A small gear motor lowers and raises the balance's internal weight by half turns. What's missing is the piece on its shaft that moves the lifter.

The datum is the shaft's axis at the motor's mounting face. The shaft is 3 mm thick, with a flat 1 mm from the axis between 2 and 10 mm from the face. Heads of the motor's screws reach out to 2.8 mm. Above lies the lifter's flat stainless floor, which starts 2.7 mm from the face and presses down with about 0.4 N. At rest its underside must be 7.5 mm above the axis; half a turn later it must be 3 mm lower where it touches the piece. The lifter swings on a hinge 28.8 mm behind the face and 25.25 mm above the axis, so the lowered floor slopes by about 4.4 degrees, down away from the motor. The shaft's flat faces up at rest, and the motor then has no current. The chassis lies 11.5 mm below the axis.

It runs dry, at room temperature. Quantity: 4,000 a year.

A round disc with its bore off centre gives the stroke without a special curve. The stroke is twice the offset, so 3 mm asks for 1.5 mm. With a diameter of 12 mm the rim then stands 6 + 1.5 = 7.5 mm above the axis at rest and 4.5 mm after half a turn.

At rest the disc's centre lies straight above the shaft. The lifter's load goes through the axis and makes no torque, so the motor can stay off. On the way the load makes at most about 0.4 x 1.5 = 0.6 N mm, plus friction.

An M3 set screw goes in through the thick side, where there is almost 6 mm of metal, and bears on the shaft's flat. At 5 mm long it ends 1.5 mm below the rim. The disc is 6 mm thick, which fits between screw heads and shaft end and leaves 1.5 mm of rim on each side of the screw's hole for the lifter to rest on.

It is sawn from drawn brass bar, drilled and deburred, because the sloping floor rides on the disc's edge away from the motor. Brass slides on stainless steel without grease.

The model, in build123d:

```python
"""Eccentric. Its set screw bears on the flat of the motor's D-shaft.

The origin is on the shaft's axis at the disc's near face, 3.7 mm from the motor's mounting face.
+Z points away from the motor, and -Y is up at rest.
"""

from build123d import *

CUT = Mode.SUBTRACT
cam_d = 12
cam_t = 6
cam_throw = 1.5
cam_bore = 3.1


def discs(spots, d):
    with BuildSketch() as sketch:
        with Locations(*spots):
            Circle(d / 2)
    return sketch.sketch


def prism(sketch, start, end, taper=0, mode=Mode.ADD, plane=Plane.XY):
    """Extrudes a sketch from one level of a plane to another, narrowing by the taper."""
    solids = [Solid.extrude(face, (0, 0, abs(end - start))) for face in sketch.faces()]
    if taper:
        solids = [s.draft([f for f in s.faces() if abs(f.normal_at().Z) < 0.5], Plane.XY, taper) for s in solids]
    solids = [plane.offset(start) * (s if end > start else s.mirror(Plane.XY)) for s in solids]
    return solids[0] if mode == Mode.PRIVATE else add(solids, mode=mode)


def along(sketch, y0, y1, taper=0, mode=Mode.ADD):
    """Extrudes a front view (x, z) from y0 to y1."""
    return prism(sketch, -y0, -y1, taper, mode, Plane.XZ)


with BuildPart() as cam:
    prism(discs([(0, -cam_throw)], cam_d), 0, cam_t)
    prism(discs([(0, 0)], cam_bore), 0, cam_t, mode=CUT)
    along(discs([(0, cam_t / 2)], 3), -cam_d, 0, mode=CUT)

result = cam.part
```
